The robot's base has a cast connector box with an open end. Design the panel that closes it and takes every line that enters the arm.

The datum is the centre of the mouth.
- The mouth is 136 mm wide and 128 mm high, in a face about 172 × 164 mm. Six M4 threads lie at 76 mm left and right, at heights −66, 0 and +66 mm.
- Outside: a size 16B connector housing with a flange of 45 × 114 mm, a cut-out of 35 × 82 mm and M4 screws on 32 × 103 mm; and an air union with an M14 thread and a 20 mm collar.
- Inside: a 76 mm square circuit board on M3 spacers, 66 mm apart each way, and an M4 earth terminal.

Where these sit is up to you. The connector is pulled by hand at service. Indoors, dusty. 150 a year.

Everything has to share a 136 × 128 mm window, so the layout comes first. The tall connector goes to one side, centred at −40 mm. The board takes the other side, at +25 and −20 mm, which leaves 9.5 mm between it and the cut-out. The air union sits above, at 0 and +42 mm, 7.5 mm clear of the connector's flange. The earth screw has the free corner over the board.

The panel is flat DC01 sheet, laser-cut to 168 × 160 mm with 8 mm corners, then tapped. At 4.76 mm it is thick enough to hold threads of its own: an M4 gets nearly seven turns. So connector, spacers and earth need no loose nuts behind the panel, and only the air union has one.

Six plain 4.5 mm holes match the casting. There is no gasket, so the flat faces alone keep dust out; that is to be tested.

The part in build123d (millimetres):

```python
"""Connector panel."""

import math
from typing import NamedTuple
from build123d import *

PLATE = 4.76
BASE_PARTING = 12
BOX_W = 172
BOX_H = 176
BOX_MOUTH = (136, 128)
HOOD_AT, AIR_AT = (-40, -2), (0, 42)  # on the panel
HOOD_CUT = (35, 82)
HOOD_SCREWS = (32, 103)
AIR_D = 14
BOARD_AT = (25, -20)
BOARD_SCREWS = (66, 66)
CLEARANCE = {3: 3.4, 4: 4.5, 5: 5.5, 6: 6.6, 8: 9, 10: 11, 16: 18}
COUNTERBORE = {3: 6, 4: 8, 5: 10, 6: 11, 8: 14, 10: 18, 16: 34}
PITCH = {3: 0.5, 4: 0.7, 5: 0.8, 6: 1, 8: 1.25, 10: 1.5, 12: 1.75, 16: 2}
TAP_DRILL = {3: 2.5, 4: 3.3, 5: 4.2, 6: 5, 8: 6.8, 10: 8.5, 12: 10.2, 16: 14}
CUT = Mode.SUBTRACT
WAYS = {"+X": (1, 0, 0), "-X": (-1, 0, 0), "+Y": (0, 1, 0), "-Y": (0, -1, 0), "+Z": (0, 0, 1), "-Z": (0, 0, -1)}


def facing(way, origin=(0, 0, 0)):
    """The plane at origin whose normal points that way."""
    return Plane(origin, (0, 1, 0) if "X" in way else (1, 0, 0), WAYS[way])


def corners(width, height, centre=(0, 0)):
    return [(centre[0] + i * width / 2, centre[1] + j * height / 2) for i, j in ((1, -1), (1, 1), (-1, 1), (-1, -1))]


def rounded(width, height, radius, centre=(0, 0)):
    return [(*p, radius) for p in corners(width, height, centre)]


def outline(points):
    """A face through corners (x, y) or (x, y, radius)."""
    with BuildSketch() as s:
        turn = sum(a[0] * b[1] - a[1] * b[0] for a, b in zip(points, [*points[1:], points[0]]))
        Polygon(*[p[:2] for p in points][::1 if turn > 0 else -1], align=None)
        for p in points:
            if len(p) > 2 and p[2]:
                fillet(s.vertices().sort_by_distance((p[0], p[1], 0))[0], p[2])
    return s.sketch.face()


def prism(shape, z0, z1, at=Plane.XY, mode=Mode.ADD):
    """Extrudes a face, or a list of corners, from z0 to z1 along the plane's normal."""
    face = outline(shape) if isinstance(shape, list) else shape
    return extrude(at.offset(z0) * face, z1 - z0, dir=at.z_dir, mode=mode)


def turned(profile, at=Plane.XY, mode=Mode.ADD):
    """Revolves corners (radius, height) about the plane's normal."""
    return revolve(Plane(at.origin, at.x_dir, -at.y_dir) * outline(profile), Axis(at.origin, at.z_dir), mode=mode)


class Holes(NamedTuple):
    """Like holes in the face that looks along way at level; spots are their two other coordinates."""
    way: str
    level: float
    spots: list
    d: float
    depth: float
    kind: str = "drill"
    blind: bool = False
    sunk: tuple = (0, 0)

    def points(self, down=0.0):
        k = "XYZ".index(self.way[1])
        return [Vector(*p[:k], self.level, *p[k:]) - Vector(WAYS[self.way]) * down for p in self.spots]

    def seats(self, at=Location(), lift=0.0):
        """Where the screws' heads bear."""
        return [at * facing(self.way, p).location for p in self.points(self.sunk[1] - lift)]

    def pilot(self):
        """Diameter and full depth of the drilled hole."""
        if self.kind == "tap":
            return TAP_DRILL[self.d], self.depth + 3 * PITCH[self.d] * self.blind
        return (round(self.d) - (0.2 if self.d <= 13 else 0.5), self.depth + self.blind) if self.kind == "ream" else (self.d, self.depth)

    def threads(self):
        return [{"male": False, "d": self.d, "pitch": PITCH[self.d], "from": tuple(a), "to": tuple(b)} for a, b in zip(self.points(), self.points(self.depth))]


def tapped(way, level, spots, size, depth, blind=True):
    return Holes(way, level, spots, size, depth, "tap", blind)


def cleared(way, level, spots, size, depth, sunk=0.0):
    return Holes(way, level, spots, CLEARANCE[size], depth, sunk=(COUNTERBORE[size], sunk) if sunk else (0, 0))


def drill(table, at=Location()):
    """Cuts each row of a hole table."""
    for h in table.values():
        core, deep = h.pilot()
        profile = [(0, 0), (h.sunk[0] / 2, 0), (h.sunk[0] / 2, -h.sunk[1]), (h.d / 2, -h.sunk[1])] if h.sunk[1] else [(0, 0), (h.d / 2, 0)]
        profile.append((h.d / 2, -h.depth))
        profile += [(core / 2, -h.depth), (core / 2, -deep), (0, -deep - core / 2 * math.tan(math.radians(20)))] if h.blind else [(0, -h.depth)]
        tool = turned(profile, mode=Mode.PRIVATE)
        with Locations(*[at * facing(h.way, p).location for p in h.points()]):
            add(tool, mode=CUT)


PANEL_SPOTS = [(side * (BOX_MOUTH[0] / 2 + 8), z) for side in (-1, 1) for z in (-66, 0, 66)]
PANEL_HOLES = {"base": cleared("-X", -PLATE, PANEL_SPOTS, 4, PLATE),
               "hood": tapped("-X", -PLATE, corners(*HOOD_SCREWS, HOOD_AT), 4, PLATE, False),
               "board": tapped("+X", 0, corners(*BOARD_SCREWS, BOARD_AT), 3, PLATE, False),
               "earth": tapped("+X", 0, [(50, 32)], 4, PLATE, False),
               "air": Holes("-X", -PLATE, [AIR_AT], AIR_D + 0.4, PLATE)}

with BuildPart() as p:
    prism(rounded(BOX_W - 4, BOX_H - BASE_PARTING - 4, 8), -PLATE, 0, Plane.YZ)
    prism(rounded(*HOOD_CUT, 2, HOOD_AT), -PLATE, 0, Plane.YZ, CUT)
    drill(PANEL_HOLES)

result = p.part
```
